A light wheel is needed for a 400 g indoor robot that balances on two of them; it takes 0.21 N m, 20 N in a bump, and 10,000 a year are made. With the tyre's middle plane as datum, a 3 mm D-shaft, 2.5 mm across the flat, comes from the inside and ends 3 mm outside that plane. The wheel is pressed onto it, with no other fixing, until it stops on the inner ring of a bearing 8.9 mm inside; the outer ring's bore is 5.7 mm, and a gearbox cover in between reaches to 7.8 mm with a hole of 5.6 mm. A silicone tyre, 10 mm wide with a 67.9 mm bore, has an inner groove 6.4 mm wide and 74.9 mm in diameter. Users attach parts with #4-40 screws, in a pair 12.7 mm apart or a 9.5 × 16.5 mm rectangle.

I mould the wheel in ABS, parted in the tyre's middle plane. The rim is 69.4 mm across, so the tyre stretches by about 2 % and holds itself. A rib 6.4 mm wide fills the tyre's groove and stops it from walking off; it is cored from both sides, because a solid rib would sink and pull the rim out of round.

Six spokes, 4 mm deep, taper from nearly 8 mm at the hub, where a side knock bends them most, to about 5 mm at the rim. Slots through them save weight and keep the sections thin.

The boss ends 1 mm short of the gearbox cover. From there a 4.9 mm spigot passes through the cover's hole and meets only the bearing's inner ring, so the wheel cannot be pressed on too far.

The D-bore is 11.9 mm long and sees about 29 MPa at full torque. It is 0.06 mm smaller than the shaft, and a slit lets the boss open and grip.

The part in CadQuery (millimetres):

```python
"""Wheel."""

import math
import cadquery as cq

DRAFT = 0.6  # the least, on the deep walls of the mouldings
LEAD_IN = 0.3
WHEEL_W = 10
TRACK = 102
RIM_BORE_R, RIM_R, RIB_R, RIB_W = 33.3, 34.7, 38.2, 6.4
SPOKES, SPOKE_IN, SPOKE_OUT, SPOKE_ROOT_W, SPOKE_TIP_W = 6, -1, 3, 8.4, 5
SPOKE_SLOT_R, SPOKE_SLOT_W = (16, 30.5), (2.5, 2.1)
SPOKE_BLEND, SPOKE_EDGE_R = 1.5, 0.5
HUB_R, BOSS_D, BOSS_END = 7.4, 6.6, -6.8
SPIGOT_D = 4.9  # the boss runs on through the gearbox cover and stops on the bearing's inner ring
WHEEL_HOLE, WHEEL_HOLE_PAIR, WHEEL_HOLE_BOX = 3, 12.7, (9.5, 16.5)  # for #4-40 screws
SHAFT_D = 3
SHAFT_FLAT = 2.5
WHEEL_GRIP = 0.06
SLIT = 1
BEARING_W = 2
OUTER_BEARING_Z = 9.4
BOX_W = 61.4
BOX_X = BOX_W / 2
WHEEL_Z = TRACK / 2 - BOX_X
SPIGOT_END = OUTER_BEARING_Z + BEARING_W - WHEEL_Z


def drafted(sketch, z0, z1, draft=DRAFT):
    """The sketch drawn from z0 to z1, up or down, its walls leaning in by the draft."""
    prisms = [cq.Solid.extrudeLinear(f, cq.Vector(0, 0, abs(z1 - z0)), draft) for f in sketch]
    return cq.Workplane("XY").newObject(
        [(p if z1 > z0 else p.mirror("XY")).translate(cq.Vector(0, 0, z0)) for p in prisms]
    )


def d_section(d, z):
    """A D-shaft's section at z, grown or shrunk to that diameter, flat toward +y."""
    flat = SHAFT_FLAT - SHAFT_D + d / 2
    x = math.sqrt((d / 2) ** 2 - flat**2)
    return cq.Workplane("XY", origin=(0, 0, z)).moveTo(-x, flat).threePointArc((0, -d / 2), (x, flat)).close()


def d_bore(z0, z1, grip):
    """The press bore for a 3 mm D-shaft. Its lead-in at z0 leaves a land that stops on the bearing's inner ring."""
    lead_in = d_section(SHAFT_D - grip + LEAD_IN, z0).extrude(4 * LEAD_IN / 3, taper=25)
    return d_section(SHAFT_D - grip, z0).extrude(z1 - z0).union(lead_in)


# Rim, with the rib that keeps the tyre on
# The rib is cored from both sides
rim = (
    cq.Workplane("XZ")
    .polyline([
        (RIM_BORE_R - 0.1, 0),
        (RIB_R, 0),
        (RIB_R - 0.05, RIB_W / 2),
        (RIB_R - 1.3, RIB_W / 2),
        (RIB_R - 1.4, 0.8),
        (RIM_R + 0.1, 0.8),
        (RIM_R + 0.03, RIB_W / 2),
        (RIM_R, WHEEL_W / 2),
        (RIM_BORE_R, WHEEL_W / 2),
    ])
    .close()
    .revolve(360, (0, 0, 0), (0, 1, 0))
    .mirror("XY", union=True)
)

# Six tapered spokes, blended into hub and rim
spoke = [
    (0, -SPOKE_ROOT_W / 2),
    (RIM_R, -SPOKE_TIP_W / 2),
    (RIM_R, SPOKE_TIP_W / 2),
    (0, SPOKE_ROOT_W / 2),
    (0, -SPOKE_ROOT_W / 2),
]
(slot_r0, slot_r1), (slot_w0, slot_w1) = SPOKE_SLOT_R, SPOKE_SLOT_W
slot = [
    (slot_r0, -slot_w0 / 2),
    (slot_r1, -slot_w1 / 2),
    (slot_r1, slot_w1 / 2),
    (slot_r0, slot_w0 / 2),
    (slot_r0, -slot_w0 / 2),
]
sectors = cq.Sketch().circle(RIM_BORE_R + 0.4)
slots = cq.Sketch()
for i in range(SPOKES):
    sectors = sectors.polygon(spoke, angle=i * 360 / SPOKES, mode="s")
    slots = slots.polygon(slot, angle=i * 360 / SPOKES)
slots = slots.vertices().fillet(0.7)

gaps = []
for gap in sectors:
    gap = gap.fillet2D(2.8, [v for v in gap.Vertices() if v.Center().Length > RIM_BORE_R])
    root = [v for v in gap.Vertices() if v.Center().Length < 2 * HUB_R]
    gaps.append(gap.fillet2D(0.7 if abs(root[0].Center().x) < 0.1 else 1.8, root))

recess = (
    cq.Workplane("XY", origin=(0, 0, SPOKE_OUT))
    .circle(RIM_BORE_R + 0.2)
    .extrude(WHEEL_W)
    .faces("<Z")
    .edges()
    .fillet(SPOKE_BLEND + 0.5)
)
spokes = (
    cq.Workplane("XY", origin=(0, 0, SPOKE_IN))
    .circle(RIM_BORE_R + 0.8)
    .extrude(SPOKE_OUT + SPOKE_BLEND - SPOKE_IN)
    .cut(recess)
)
for sketch in (gaps, slots):
    spokes = spokes.cut(drafted(sketch, SPOKE_OUT + SPOKE_BLEND, 0, 1).add(drafted(sketch, SPOKE_IN, 0, 4.5)))
face = spokes.faces("|Z").filter(lambda f: abs(f.Center().z - SPOKE_OUT) < 0.01).val()
spokes = spokes.newObject([e for wire in face.innerWires() for e in wire.Edges()]).fillet(SPOKE_EDGE_R)

# Boss and spigot with a slit D-bore, and the mounting holes
boss = (
    cq.Workplane("XZ")
    .polyline([
        (0, SPIGOT_END),
        (SPIGOT_D / 2, SPIGOT_END),
        (SPIGOT_D / 2 + 0.03, BOSS_END),
        (BOSS_D / 2 - 0.1, BOSS_END),
        (BOSS_D / 2, SPOKE_IN),
        (0, SPOKE_IN),
    ])
    .close()
    .revolve(360, (0, 0, 0), (0, 1, 0))
)
holes = (
    cq.Workplane("XY")
    .rarray(WHEEL_HOLE_PAIR, 1, 2, 1)
    .circle(WHEEL_HOLE / 2)
    .rarray(*WHEEL_HOLE_BOX, 2, 2)
    .circle(WHEEL_HOLE / 2)
    .extrude(SPOKE_OUT, both=True)
)
slit = cq.Sketch().push([(0, -(HUB_R + 2) / 2)]).rect(SLIT + 0.18, HUB_R + 2)

wheel = (
    rim.union(spokes)
    .union(boss)
    .cut(holes)
    .cut(drafted(slit, SPIGOT_END, 0).add(drafted(slit, SPOKE_OUT, 0, DRAFT * -SPIGOT_END / SPOKE_OUT)))
    .cut(d_bore(SPIGOT_END, SPOKE_OUT, WHEEL_GRIP))
)

result = wheel
```
